This part closes the chassis tub of a tracked orchard lift below, in front and behind. It carries 112 kg of batteries, doubled by bumps, on 360 mm of its length and the middle 524 mm of its width.

Datum: machine's middle (x), deck's middle (y, rearward), ground (z). The side walls' inner faces stand at x = ±346. Your outer face follows their edges through y/z −925/649, −925/444, −727/205, 465/205 and 465/550.

- M6 screws from inside: floor x ±118, y −300, and x −220, y −332 and −268; front x ±122, z 478 and 602.
- M8 battery rods: floor x ±282, y 245.
- Welded on the floor: two bulkheads across the tub, rear faces at y −497 and 45, and round the batteries a tray frame 8 mm high, open 532 × 370 mm about x 0, y 245.
- Rear wall: 22 mm devices at x 305, z 400 and 470; M6 earth stud at x 305, z 345; 40 mm grommets at x −195 and −145, z 478.

Battery gas needs 100 cm² of opening low in the rear wall and again high up. Water must drain. We build 40 a year.

Front, slope, floor and rear wall are one S235 sheet, laser-cut and bent three times. At 40 a year that needs no special tooling, and no butt seam runs across the floor where water stands. It is 692 mm wide, fits between the side walls and is welded to them.

The batteries set the thickness. Taken as a strip across the tub, 360 mm wide, the floor would see 1,100 N × (692 / 4 − 524 / 8) = 118 N m. In 4 mm that is 123 MPa, or 246 on a bump, just above the 235 of S235. But the rear wall and the bulkhead at y = 45 carry the floor too, and they stand only 416 mm apart. A strip 524 mm wide between them sees 1,100 N × (416 / 4 − 362 / 8) = 65 N m. In 4 mm that is 46 MPa, or about 92 on a bump. In 3 mm it would be about 165 on a bump, which holds away from holes, but with a margin of 1.4 instead of 2.5.

Each vent row has 15 slots of 10 × 80 mm, about 117 cm². One row lies at z = 275, the other at 495. Six 12.5 mm holes along both edges drain the floor outside the battery tray. With those alone, water up to 8 mm deep would stand inside it under the batteries, so a seventh 12.5 mm hole lies at x 0, y 245, where the corners of the four batteries meet. The floor bends most about there. At the hole's edge the stress can double, to about 184 MPa on a bump, which is still below 235, with a margin of 1.3. In 3 mm it would be about 330 there, which does not hold, so the floor needs its 4 mm.

The points for M6 screws are 8.7 mm holes for self-clinching nuts, so the cases can be screwed down from inside without a second spanner under the machine.

The model, in CadQuery:

```python
"""Hull."""

import cadquery as cq

SIDES = (-1, 1)
BEND = 1.25  # inside radius of all brake bends, in thicknesses
CLEAR = {3: 3.2, 5: 5.5, 6: 6.6, 8: 9, 10: 11, 12: 13.5, 16: 17.5}  # clearance holes
CLINCH_HOLE = 8.7
TUB_X, TUB_T, TUB_LOW, TUB_TOP, TUB_REAR = 350, 4, 205, 550, 465
TUB_IN = TUB_X - TUB_T
BOW_Y = -925
BOW_KNEE = 444
BOW_FOOT = -727
BOX_TOP = 652
SHEET = 3  # the bumper's lip, which lies over the front's upper edge
LANE_X = 305
GROMMET_D = 40
VENT_W, VENT_L, VENT_PITCH, VENTS, VENT_X, VENT_ZS = 10, 80, 25, 15, 80, (275, 495)
DUCT_XS = (-195, -145)
DUCT_Z = 478
DRAIN_D, DRAINS = 12, [(s * 320, y) for s in SIDES for y in (-690, -140, 425)]
BATTERY_Y = 245
TIE_X = 282
CHARGER, CHARGER_Z = (260, 140, 75), 540
LOGIC_BOX = (220, 140, 55)
LOGIC_Y = -300
TILT_SENSOR = (50, 80, 25)
TILT_X = -220
LUG_IN = 8
ISOLATOR, INLET, EARTH_STUD = (LANE_X, 470), (LANE_X, 400), (LANE_X, 345)  # x and z in the tub's rear wall
PANEL_HOLE = 22.3


def folded(path, t, width):
    """A sheet bent along path (y, z), which lies to the left of path; all its bends turn left."""
    points = [cq.Vector(*p) for p in path]
    ways = [(b - a).normalized() for a, b in zip(points, points[1:])]
    far = []
    for p, before, after in zip(points, ways[:1] + ways, ways + ways[-1:]):
        mean = before + after
        q = p + cq.Vector(-mean.y, mean.x) * (t / (1 + before.dot(after)))
        far.append((q.x, q.y))
    sheet = cq.Workplane("YZ", origin=(-width / 2, 0, 0)).polyline(path + far[::-1]).close().extrude(width)
    for corners, radius in ((path, BEND * t + t), (far, BEND * t)):
        bends = [sheet.edges("|X").edges(cq.selectors.NearestToPointSelector((0, y, z))).val() for y, z in corners[1:-1]]
        sheet = sheet.newObject(bends).fillet(radius)
    return sheet


def lug_holes(case, count=2):
    """Fixing holes (u, v) of an electrical case: one in each end lug, or one in each corner."""
    u, v = case[0] / 2 - LUG_IN, case[1] / 2 - LUG_IN
    if count == 4:
        return [(a * u, b * v) for a in SIDES for b in SIDES]
    return [(s * u, 0) if u > v else (0, s * v) for s in SIDES]


LOGIC_FEET = [(s * (LOGIC_BOX[0] / 2 + LUG_IN), 0) for s in SIDES]
CHARGER_SCREWS = [(u, CHARGER_Z + v) for u, v in lug_holes(CHARGER, 4)]
FLOOR_CASE_SCREWS = [(u, LOGIC_Y + v) for u, v in LOGIC_FEET] + [(TILT_X + u, LOGIC_Y + v) for u, v in lug_holes(TILT_SENSOR)]


def drill(plane, d, points):
    """Cutters for holes through the sheet, from points on plane."""
    return cq.Workplane(plane).pushPoints(points).circle(d / 2).extrude(TUB_T)


def make_hull():
    floor = cq.Plane.named("XY", (0, 0, TUB_LOW))
    bow = cq.Plane.named("XZ", (0, BOW_Y + TUB_T, 0))
    rear = cq.Plane.named("XZ", (0, TUB_REAR, 0))
    vents = (
        cq.Workplane(rear)
        .center(VENT_X, sum(VENT_ZS) / 2)
        .rarray(VENT_PITCH, VENT_ZS[1] - VENT_ZS[0], VENTS, 2)
        .slot2D(VENT_L, VENT_W, 90)
        .extrude(TUB_T)
    )
    return (
        folded([(BOW_Y, BOX_TOP - SHEET), (BOW_Y, BOW_KNEE), (BOW_FOOT, TUB_LOW), (TUB_REAR, TUB_LOW), (TUB_REAR, TUB_TOP)], TUB_T, 2 * TUB_IN)
        .cut(drill(floor, DRAIN_D + 0.5, DRAINS))
        .cut(drill(floor, DRAIN_D + 0.5, [(0, BATTERY_Y)]))  # drains the battery tray, where the four batteries' corners meet
        .cut(drill(floor, CLEAR[8], [(s * TIE_X, BATTERY_Y) for s in SIDES]))
        .cut(drill(floor, CLINCH_HOLE, FLOOR_CASE_SCREWS))
        .cut(drill(bow, CLINCH_HOLE, CHARGER_SCREWS))
        .cut(drill(rear, CLEAR[6], [EARTH_STUD]))
        .cut(drill(rear, PANEL_HOLE, [ISOLATOR, INLET]))
        .cut(drill(rear, GROMMET_D, [(x, DUCT_Z) for x in DUCT_XS]))
        .cut(vents)
    )


result = make_hull()
```
